The varistor core of a 24 kV arrester hangs at right angles to the conductor that feeds it. This part joins them.

Datum: conductor axis X crosses core axis Z; rear and up positive.
- The conductor ends at x = -5 with a flat, round face 22 mm across.
- An M12 screw with a 12 mm shank passes from the rear through 6 mm of washers, the largest 32 mm across. It is 38 mm long under its head and needs 20 mm in the conductor. Clamping force 12.5 kN.
- The core's top face is at z = -30, with an M12 × 1.75 hole threaded 26.5 mm deep.
- Everything sits in a rubber cage 54 mm across.
- Current: 16 kA for 0.2 s.
- A 200 N push along X acts 349 mm below the conductor axis.
- The joint to the core stops at any angle, yet later work on the core must find that angle.

Yearly need: 6,000.

I turn the lug from 32 mm brass bar and mill two flats, leaving a 10 mm blade on a round base. Milling both flats in one set-up keeps the contact faces parallel. At 10 mm the screw still reaches 22 mm into the conductor. The flats also show a clamp or fixture which way the lug points after tightening.

The 13.5 mm eye clears the 12 mm shank and leaves 180 mm² of brass beside it. At the edge of the clamped face, 11 mm below the axis, the push gives 200 × 338 / 517 = 131 MPa in the blade. A 2 mm radius eases the blade into the base.

The base seats flat on the core, so current crosses there as well as through the thread. The M12 stud is 23.5 mm long and cannot bottom in the hole. A 4 mm relief lets the base pull down fully. Tin protects the contact faces.

CAD program (FreeCAD, mm):

```python
"""Top lug. A flat eye on a round base that screws into the upper electrode."""

import FreeCAD as App
import Part
from FreeCAD import Vector

LUG_D, LUG_T, LUG_HOLE_D, LUG_BASE_H, LUG_BEVEL, LUG_ROOT_R = 32, 10, 13.5, 9, 7, 2
LUG_STUD_D, LUG_STUD_PITCH, LUG_STUD_L = 12, 1.75, 23.5
RELIEF_W = 4  # thread reliefs
CORE_TOP_Z = -30


def turned(outline):
    """A solid of revolution from corners (x, z)."""
    points = [Vector(x, 0, z) for x, z in outline]
    section = Part.Face(Part.makePolygon(points + points[:1]))
    return section.revolve(Vector(0, 0, 0), Vector(0, 0, 1), 360)


def lug_body(d):
    """The top lug's round base and flat blade."""
    body = turned([(0, CORE_TOP_Z), (d / 2, CORE_TOP_Z), (d / 2, d / 2 - LUG_BEVEL), (d / 2 - LUG_BEVEL, d / 2), (0, d / 2)])
    for x in (LUG_T / 2, -LUG_T / 2 - d):
        side = Part.makeBox(d, 2 * d, 2 * d, Vector(x, -d, CORE_TOP_Z + LUG_BASE_H))
        along_y = [e for e in side.Edges if e.BoundBox.YLength > d]
        body = body.cut(side.makeFillet(LUG_ROOT_R, along_y))
    return body


def root_d(d, pitch):
    return d - 1.4 * pitch


def threaded_end(d, pitch, length):
    """A thread up from a shoulder at z = 0, with its relief and lead."""
    root = root_d(d, pitch) / 2
    return turned([(0, 0), (root, 0), (root, RELIEF_W), (d / 2, RELIEF_W), (d / 2, length - d / 2 + root),
                   (root, length), (0, length)])


lug = lug_body(LUG_D)
lug = lug.cut(Part.makeCylinder(LUG_HOLE_D / 2, LUG_D, Vector(-LUG_D / 2, 0, 0), Vector(1, 0, 0)))
stud = threaded_end(LUG_STUD_D, LUG_STUD_PITCH, LUG_STUD_L)
stud.Placement = App.Placement(Vector(0, 0, CORE_TOP_Z), App.Rotation(Vector(1, 0, 0), 180))
lug = lug.fuse(stud).removeSplitter()

result = lug
Part.show(result)
```
